- Holds a swivelling head in the cover of a pool robot; fitted from below, after the head's neck has passed through.
- Datum: swivel axis, z 0 at the neck's lower end, z up.
- Neck: 54 mm outside. Two opposite L-shaped grooves, 24.3 mm in floor radius, admit a lug 10 mm wide from below, 11° clockwise of the x axis as seen from above; after a 22° turn anticlockwise it sits 11° past that axis, between z 3.6 and 6.3.
- A boss for a 2.2 mm screw ends at z 0, at (0, 21).
- Cover: its collar ends at z 6.7, from radius 30 to 32.4. The head must turn freely.
- Filtered water rises through a 26 mm pipe in the neck, and must not be throttled.
- The filter lies below z −9.
- Load: 60 N when the robot is lifted full. In water the head floats up and draws this part, which turns with it, against the collar.
- 50,000 a year, in chlorinated water.

The plate is both a lock and a thrust bearing, so it is acetal, which slides wet on the cover's collar.

It is a shallow cup whose floor seats on the neck's end. That fixes its height: the flange, 80 mm across and 2.4 mm thick, ends at z 6.2 and leaves 0.5 mm under the collar, however tight the screw is.

Two lugs 9 mm wide reach 2.4 mm into the grooves. Each takes up to 30 N over a root of 9 × 2.3 mm, which is 1.45 MPa in shear and about 5 MPa in bending. The screw stops the plate from turning back. As the lugs have 0.2 mm of play, it also takes the first of the lift, until they bear.

A 34 mm hole in the floor is wider than the inlet pipe. Six ribs under the flange give the fingers a grip for the twist. Windows in the floor, right under the lugs, let the mould form them without slides.

The model, in CadQuery:

```python
"""Locking plate. A cup that twists onto the neck's bayonet and seats on its end, leaving 0.5 under the cover's collar. Under water the head floats up and draws it against the collar.

z is up; the neck's lower end, z 0 in the brief, lies at z 112 here.
"""

import math
import cadquery as cq

WALL = 2.4
THIN = 2.0
FINE = 0.6
SMALL_CLEAR = 2.5
NECK_R = 27
NECK_Z = 112
LOCK_Z, LOCK_R, LOCK_LUG, LOCK_TWIST, LOCK_SCREW = 118.2, 40, 9, 22, (0, 21)


def slope(degrees):
    return math.tan(math.radians(degrees))


def spun(shape, degrees):
    return shape.rotate((0, 0, 0), (0, 0, 1), degrees)


def rib(x0, x1, z0, z1, t, draft=FINE):
    """A rib from x0 to x1 that is t thick at its edge z1 and thicker toward its root z0."""
    grow = 2 * abs(z0 - z1) * slope(draft)
    return (
        cq.Workplane("XY", origin=((x0 + x1) / 2, 0, z1))
        .rect(x1 - x0, t)
        .workplane(offset=z0 - z1)
        .rect(x1 - x0 + grow, t + grow)
        .loft(ruled=True)
    )


def lock_window(z0, z1):
    """Under the lugs, for the mould."""
    level = cq.Workplane("XY", origin=(0, 0, z0))
    window = level.moveTo((22.8 + 28) / 2, 0).rect(28 - 22.8, LOCK_LUG + 0.6).extrude(z1 - z0)
    return window.intersect(cq.Workplane("XY", origin=(0, 0, z0)).circle(NECK_R + 0.15).extrude(z1 - z0))


bore, floor = NECK_R + 0.15, NECK_Z - THIN
plate = (
    cq.Workplane("XZ")
    .polyline([
        (17.5, floor), (bore + THIN, floor), (bore + THIN + 0.15, LOCK_Z - WALL), (LOCK_R, LOCK_Z - WALL), (LOCK_R, LOCK_Z), (bore + 0.6, LOCK_Z),
        (bore + 0.1, LOCK_Z - 0.5), (bore, NECK_Z), (17, NECK_Z),
    ])
    .close()
    .revolve(360, (0, 0, 0), (0, 1, 0))
)

# finger grips
grip = rib(bore + 1, LOCK_R - 1, LOCK_Z - 1, floor + 0.5, 1.6)
for k in range(6):
    plate = plate.union(spun(grip, 30 + 60 * k))

lug = (
    cq.Workplane("XY", origin=(0, 0, LOCK_Z - WALL))
    .moveTo(24, 0)
    .rect(8, LOCK_LUG)
    .extrude(WALL - 0.1)
    .cut(cq.Workplane("XY", origin=(0, 0, 100)).circle(NECK_R - WALL).extrude(25))
)
window = lock_window(floor, NECK_Z)
for angle in (LOCK_TWIST / 2, LOCK_TWIST / 2 + 180):
    plate = plate.union(spun(lug, angle)).cut(spun(window, angle))

screw = cq.Workplane("XY", origin=(0, 0, floor)).moveTo(*LOCK_SCREW).circle(SMALL_CLEAR / 2).extrude(THIN)
result = plate.cut(screw)
```
